Magnetic return path for a breaker's small solenoid.

- Datum: the plunger's axis.
- At one end a plastic tube, 6.4 mm in diameter, slides through it.
- At the other it must grip the pole core by a knurled neck, 5.1 mm in diameter and 1 mm long.
- The outer faces of these two ends are 20 mm apart.
- Coils up to 17.4 mm long and 10.2 mm in diameter stand between. They are already brazed in place, so the yoke must go on from the side.
- The housing's wall backs it 7.65 mm from the axis; the pocket across is 10.1 mm wide.
- Short-circuit current flows only for moments. Dry air, with some arc gas.
- 400,000 a year, eight per product.

Since the coil is already fixed, the yoke is a U that slides over it sideways. Soft steel DC01 carries the flux and stamps well: a strip 10 mm wide and 1 mm thick, pierced, then bent twice with an inside radius of 1 mm. Zinc keeps off rust.

At 1 mm thick the legs leave 18 mm between them, enough for the longest coil at 17.4 mm, and match the length of the core's neck.

The eyes differ. One is 6.5 mm, so the tube slides in. The other is 5.0 mm, so the 5.1 mm knurl bites and holds the core without another fastener.

The legs run 5 mm past the axis, which closes the steel all round both eyes. Beside the larger eye only 3.5 mm of width is left; that is the narrowest path for the flux.

CAD program (build123d, mm):

```python
"""Yoke. Z is the plunger's axis, and z = 0 is the outer face of the leg that the tube slides through."""

from math import radians, sin, tan
from build123d import *

HALF = 8.95
SIDE_WALL = 1.3
ROOM = HALF - SIDE_WALL
PIN_PLAY = 0.1
YOKE_V, YOKE_W, YOKE_T = (-23, -3), 10, 1
TUBE_D = 6.4
YOKE_EYES = (TUBE_D + PIN_PLAY, 5)  # for the tube, and for the pole core's knurled neck, which bites into it
SIDE = Plane.YZ  # sketches (y, z), runs along x


def span(size, middle=0):
    return (middle - size / 2, middle + size / 2)


def around(corners):
    points = [Vector(c[0], c[1]) for c in corners]
    return zip(points[-1:] + points[:-1], points, points[1:] + points[:1], [c[2] if len(c) > 2 else 0 for c in corners])


def rounded(before, corner, after, r):
    """Start, middle and end of the arc that rounds a corner."""
    if r <= 0:
        return [corner]
    a, b = (before - corner).normalized(), (after - corner).normalized()
    half = radians(a.get_angle(b)) / 2
    return [corner + a * (r / tan(half)), corner + (a + b).normalized() * (r / sin(half) - r), corner + b * (r / tan(half))]


def chain(stations):
    edges = []
    for here, there in zip(stations, stations[1:]):
        if len(here) == 3:
            edges.append(Edge.make_three_point_arc(*here))
        if (there[0] - here[-1]).length > 1e-6:
            edges.append(Edge.make_line(here[-1], there[0]))
    return Wire(edges)


def sketch(corners):
    stations = [rounded(*c) for c in around(corners)]
    return Face(chain(stations + stations[:1]))


def strip(line, t, r):
    """The edge view of a strip of thickness t, bent along a middle line with inside radius r."""
    points = [Vector(p) for p in line]
    ways = [(b - a).normalized() for a, b in zip(points, points[1:])]
    sides = {1: [], -1: []}
    for point, a, b in zip(points, ways[:1] + ways, ways + ways[-1:]):
        for side, corners in sides.items():
            at, turn = point + Vector(-a.Y - b.Y, a.X + b.X) * (side * t / 2 / (1 + a.dot(b))), a.cross(b).Z * side
            corners.append((at.X, at.Y, 0 if abs(turn) < 1e-9 else r if turn > 0 else r + t))
    return sides[1] + sides[-1][::-1]


def pad(outlines, start, end, draft=0, on=Plane.XY, mode=Mode.ADD):
    """Extrudes an outline, or a list of them; with draft it narrows from start to end."""
    plane, way = on.offset(start), on.z_dir * (1 if end > start else -1)
    faces = [plane * sketch(corners) for corners in (outlines if isinstance(outlines[0], list) else [outlines])]
    if not draft:
        extrude(faces, amount=abs(end - start), dir=way, mode=mode)
        return
    prisms = [extrude(face, amount=abs(end - start), dir=way, mode=Mode.PRIVATE).solid() for face in faces]
    add([p.draft([f for f in p.faces() if abs(f.normal_at().dot(way)) < 0.5], Plane(plane.origin, z_dir=way), draft) for p in prisms], mode=mode)


def boss(at, d, start, end, draft=0, on=Plane.XY, mode=Mode.ADD):
    """A round pad at a point, or at each of a list; with draft it narrows from start to end."""
    length, way, standing = abs(end - start), on.z_dir * (1 if end > start else -1), (Align.CENTER, Align.CENTER, Align.MIN)
    with Locations([Plane(on.from_local_coords((x, y, start)), x_dir=on.x_dir, z_dir=way) for x, y in (at if isinstance(at, list) else [at])]):
        if draft:
            Cone(d / 2, d / 2 - length * tan(radians(draft)), length, align=standing, mode=mode)
        else:
            Cylinder(d / 2, length, align=standing, mode=mode)


def bore(at, d, start, end, draft=0, on=Plane.XY):
    boss(at, d, start, end, draft, on, Mode.SUBTRACT)


YOKE_L = YOKE_V[1] - YOKE_V[0]
YOKE_LINE = [(-YOKE_W / 2, YOKE_T / 2), (ROOM - YOKE_T / 2, YOKE_T / 2), (ROOM - YOKE_T / 2, YOKE_L - YOKE_T / 2), (-YOKE_W / 2, YOKE_L - YOKE_T / 2)]

with BuildPart() as yoke:
    pad(strip(YOKE_LINE, YOKE_T, YOKE_T), *span(YOKE_W), on=SIDE)
    for d, face in zip(YOKE_EYES, (0, YOKE_L)):
        bore((0, 0), d, face, YOKE_L / 2)

result = yoke.part
```
